This body houses the quarter-turn ball valve that lets filtered air back into a vacuum chamber through an 8 mm passage; 3,000 are needed a year, for resin vapour and soapy water. Along the bore from the centre of the 15 mm ball, an end cap with M20 × 1 thread enters at −15 mm and its 18.5 mm nose stops at −5.5 mm under 20 N m, a 12.95 mm seat backs at +7.8 mm, and a filter's G1/4 thread enters 9 mm deep from +23 mm. Above the same centre, a 6 mm stem turns in 8.25 mm packing that starts at 9 mm, under an M9 × 0.75 gland, and carries a lever at 19.5 to 22 mm, whose stop edges lie 3.5 mm either side of the bore axis, 7 to 9.9 mm out on the cap's side, and press with 225 N.

A neck and a lever stop stand off a round barrel here. Turned from solid, most of the bar would become chips, so the body is hot forged in CW617N and only the working faces are machined.

- **Parting:** the dies part on the plane through bore and stem. The stop post's two contact faces lie square to the pull and need no draft; its other sides have 4°.
- **Post:** 7 mm wide and 3.8 mm thick. It stands 9.2 mm from barrel to lever, so 225 N bends it with 225 × 9.2 / 28 = 74 MPa, before counting the web that ties it to the neck.
- **Cap stop:** the bore steps from 19 to 15.5 mm at −5.5 mm. The cap's nose lands on metal there, so machined lengths set the squeeze on the seats.
- **Cavity:** 15.5 mm, which clears the ball by 0.25 mm all round.
- **Neck:** 12 mm, leaving 1.5 mm outside the gland's thread.
- **Filter end:** a 19 mm hexagon takes the spanner against the cap's 20 N m.

CAD program (FreeCAD, mm):

```python
"""Vent valve body."""

import math
import FreeCAD as App
import Part
from FreeCAD import Vector

PIPE_D = 13.16
PIPE_CORE = 11.8
PIPE_TAPPED = 11.1
PIPE_DRILLED = 13.2
CAP_D = 20
CAP_CORE = 19
GLAND_D = 9
GLAND_CORE = 8.25
BORE = 8  # air passage
BODY_D, MOUTH_D, MOUTH_X, STEP_X, NOSE_X, NOSE_CHAMFER = 21.5, 23, -15, -4.5, 12, 1.5
WAIST_D, VENT_HEX_X, VENT_END_X, VENT_AF = 18.8, 15, 23, 19
NECK_D, NECK_Z = 12, 18
POST_IN, POST_OUT, POST_W, WEB_W = 8.2, 12, 7, 6
CAVITY_D, CAVITY_X, CAP_STEP_X, CAP_TAPPED = 15.5, 6, -5.5, 7.9
POCKET_D = 13
SEAT_BACK = 7.8
BOX_Z = 9
STEM_BORE = 6.1
GLAND_TAPPED = 5
LEVER_Z = 19.5
LEVER_T = 2.5
AXIS_X = Vector(1, 0, 0)


def half_section(points):
    """Closed outline of (radius, place along the axis), ready to revolve."""
    corners = [Vector(x, r, 0) for r, x in points]
    return Part.Face(Part.makePolygon(corners + corners[:1]))


def hex_chamfer(af, face, way):
    """Outline of the 30 degree chamfer on a hexagon's face."""
    r, corner = af / 2 - 0.2, af * 0.6
    return [(r, face), (corner, face + way * (corner - r) * math.tan(math.radians(30)))]


def hexagon(af, start, end):
    radius = af / 2 / math.cos(math.radians(30))
    angles = [math.radians(60 * i) for i in range(6)]
    corners = [Vector(start, radius * math.sin(a), radius * math.cos(a)) for a in angles]
    bar = Part.Face(Part.makePolygon(corners + corners[:1])).extrude(Vector(end - start, 0, 0))
    outline = [(0, start), *hex_chamfer(af, start, 1), *hex_chamfer(af, end, -1)[::-1], (0, end)]
    return bar.common(half_section(outline).revolve(Vector(), AXIS_X, 360))


def port(mouth):
    """Inside outline of a G1/4 port, from its floor to its mouth."""
    floor, tapped = mouth - PIPE_DRILLED, mouth - PIPE_TAPPED
    return [(BORE / 2, floor), (PIPE_CORE / 2, floor), (PIPE_CORE / 2, tapped), (PIPE_D / 2, tapped), (PIPE_D / 2, mouth)]


MOUTH_CHAMFER = [(MOUTH_D / 2 - 0.5, MOUTH_X), (MOUTH_D / 2, MOUTH_X + 0.5)]
BODY_OUTLINE = [(MOUTH_D / 2, MOUTH_X), (MOUTH_D / 2, STEP_X - 0.8), (BODY_D / 2, STEP_X), (BODY_D / 2, NOSE_X - NOSE_CHAMFER)]
BODY_INSIDE = [(CAP_CORE / 2, CAP_STEP_X), (CAVITY_D / 2, CAP_STEP_X), (CAVITY_D / 2, CAVITY_X), (POCKET_D / 2, CAVITY_X), (POCKET_D / 2, SEAT_BACK)]


def drafted_block(near, far, top, width, taper):
    """Upright block, widest at y = 0 and drafted towards both sides."""
    inset = width / 2 * math.tan(math.radians(taper))
    wires = []
    for y, d in ((-width / 2, inset), (0, 0), (width / 2, inset)):
        corners = [
            Vector(-far + d, y, d),
            Vector(-near - d, y, d),
            Vector(-near - d, y, top - d),
            Vector(-far + d, y, top - d),
        ]
        wires.append(Part.makePolygon(corners + corners[:1]))
    return Part.makeLoft(wires, True, True)


def valve_form(end):
    """Barrel that runs on into the given outline, with the neck, the stop post and its web."""
    barrel = half_section([(0, MOUTH_X), *BODY_OUTLINE, *end]).revolve(Vector(), AXIS_X, 360)
    parts = [Part.makeCylinder(NECK_D / 2, NECK_Z)]
    for near, far, top, width in ((POST_IN, POST_OUT, LEVER_Z + LEVER_T, POST_W), (0, POST_IN + 1, NECK_Z - 0.5, WEB_W)):
        parts.append(drafted_block(near, far, top, width, 4))
    return barrel.multiFuse(parts).removeSplitter()


def valve_room():
    """What is machined away: the mouth's chamfer, and behind it the cap thread, ball cavity, seat pocket and stuffing box."""
    tapped, gland = MOUTH_X + CAP_TAPPED, NECK_Z - GLAND_TAPPED
    chamfer = half_section([*MOUTH_CHAMFER, (MOUTH_D / 2 + 1, MOUTH_X)]).revolve(Vector(), AXIS_X, 360)
    inside = [(0, MOUTH_X), (CAP_D / 2, MOUTH_X), (CAP_D / 2, tapped), (CAP_CORE / 2, tapped), *BODY_INSIDE, (0, SEAT_BACK)]
    parts = [half_section(inside).revolve(Vector(), AXIS_X, 360)]
    for d, floor in ((STEM_BORE, 0), (GLAND_CORE, BOX_Z), (GLAND_D, gland)):
        parts.append(Part.makeCylinder(d / 2, NECK_Z - floor, Vector(0, 0, floor)))
    return chamfer.multiFuse(parts).removeSplitter()


def vent_form():
    form = valve_form([(WAIST_D / 2, NOSE_X), (WAIST_D / 2, VENT_HEX_X + 1), (0, VENT_HEX_X + 1)])
    return form.fuse(hexagon(VENT_AF, VENT_HEX_X, VENT_END_X)).removeSplitter()


body = vent_form().cut(valve_room())
passage = half_section([(0, 0), (BORE / 2, 0), *port(VENT_END_X), (0, VENT_END_X)])
body = body.cut(passage.revolve(Vector(), AXIS_X, 360))

result = body.removeSplitter()
Part.show(result)
```
